Three motor leads leave an underwater thruster through a notch in its round metal rim. A part is needed to close the notch against sand and stop the leads bending sharply where they emerge. Radii are from the motor's axis, heights from the notch's floor.

- Rim: radii 12.25 to 14 mm. Notch: 11 mm wide, 5.5 mm high, open at the top.
- A hard resin tongue, 9 x 3.4 mm with 1 mm corners, passes through at mid-height 2.5 mm and ends at radius 20.
- From its end come three leads of 2 mm, side by side at 2.6 mm spacing.
- Inside, the resin body reaches radius 11.15. Above, a propeller hub turns at height 6.
- The part slides up the leads onto the tongue, then goes down into the notch with it, by hand press.
- Fresh and salt water; 6,000 a year.

Closing a notch round a hard tongue calls for something squeezed between the two, so this is a boot moulded in EPDM, which suits water. It is 11.4 mm wide in the 11 mm notch. The rubber beside the tongue goes from 1.2 to 1.0 mm, a squeeze of 17%.

A lip on each side of the rim, 1 mm wider than the notch each way, keeps the boot from sliding in or out. The groove between the lips is 0.4 mm narrower than the rim, so both lips press on it. Small chamfers underneath lead it into the notch.

It is 5 mm high, 1 mm below the turning hub. Past the tongue, a tapered tail 4 mm long holds the leads in three separate holes and spreads their bend. One slide in the mould forms the pocket and the holes together.

CAD program (build123d, mm):

```python
"""Grommet. A boot over the resin's tongue. Drawn unsqueezed, on +x of the motor's axis."""

from build123d import *

motor_d = 28
lead_in = 0.3
rim_bore = 24.5
exit_width = 11
lead_d, lead_spacing = 2, 2.6
lead_offsets = {"U": 0, "V": lead_spacing, "W": -lead_spacing}
joint_r = 10
potted_length = 10
tongue_root_r, tongue_width, tongue_height, tongue_edge_r = 7, 9, 3.4, 1
grommet_height, grommet_lip, grommet_lap, grommet_tail = 5, 0.8, 1, 4
grommet_squeeze = 0.4  # the lead exit presses the rubber onto the tongue by 17%
grommet_pinch = 0.2  # each lip springs against the rim
tongue_end_r = joint_r + potted_length
grommet_inner_r = rim_bore / 2 - grommet_lip


def tongue(level):
    """The resin round the leads, on +x of the motor's axis."""
    with BuildPart() as part:
        with BuildSketch(Plane.YZ.offset(tongue_root_r)):
            with Locations((0, level)):
                RectangleRounded(tongue_width, tongue_height, tongue_edge_r)
        extrude(amount=tongue_end_r - tongue_root_r)
    return part.part


def grommet_body():
    """A lip on each side of the rim, a tapered tail that eases the leads' bending, and a lead-in on the side that goes into the lead exit first."""
    half, tail, tip = (exit_width + grommet_squeeze) / 2, tongue_width / 2, tongue_end_r + grommet_tail
    with BuildPart() as part:
        with BuildSketch():
            Circle(motor_d / 2 + grommet_lip)
            Rectangle(motor_d + 2 * grommet_lip, exit_width + 2 * grommet_lap, align=(Align.MIN, Align.CENTER), mode=Mode.INTERSECT)
            with BuildSketch(mode=Mode.SUBTRACT):
                Circle(motor_d / 2 - grommet_pinch)
                Circle(rim_bore / 2 + grommet_pinch, mode=Mode.SUBTRACT)
            Polygon((0, -half), (tongue_end_r, -half), (tip, -tail), (tip, tail), (tongue_end_r, half), (0, half), align=None)
            Circle(grommet_inner_r, mode=Mode.SUBTRACT)
        extrude(amount=grommet_height)
        chamfer(part.faces().sort_by(Axis.Z)[0].edges().filter_by(Axis.X).filter_by_position(Axis.X, 0, motor_d / 2), lead_in)
    return part.part


body, pocket = grommet_body(), tongue(grommet_height / 2)
with BuildPart() as part:
    add(body)
    add(pocket, mode=Mode.SUBTRACT)
    with BuildSketch(Plane.YZ.offset(tongue_end_r)):
        with Locations(*[(offset, grommet_height / 2) for offset in lead_offsets.values()]):
            Circle(lead_d / 2)
    extrude(amount=grommet_tail, mode=Mode.SUBTRACT)

result = part.part
```
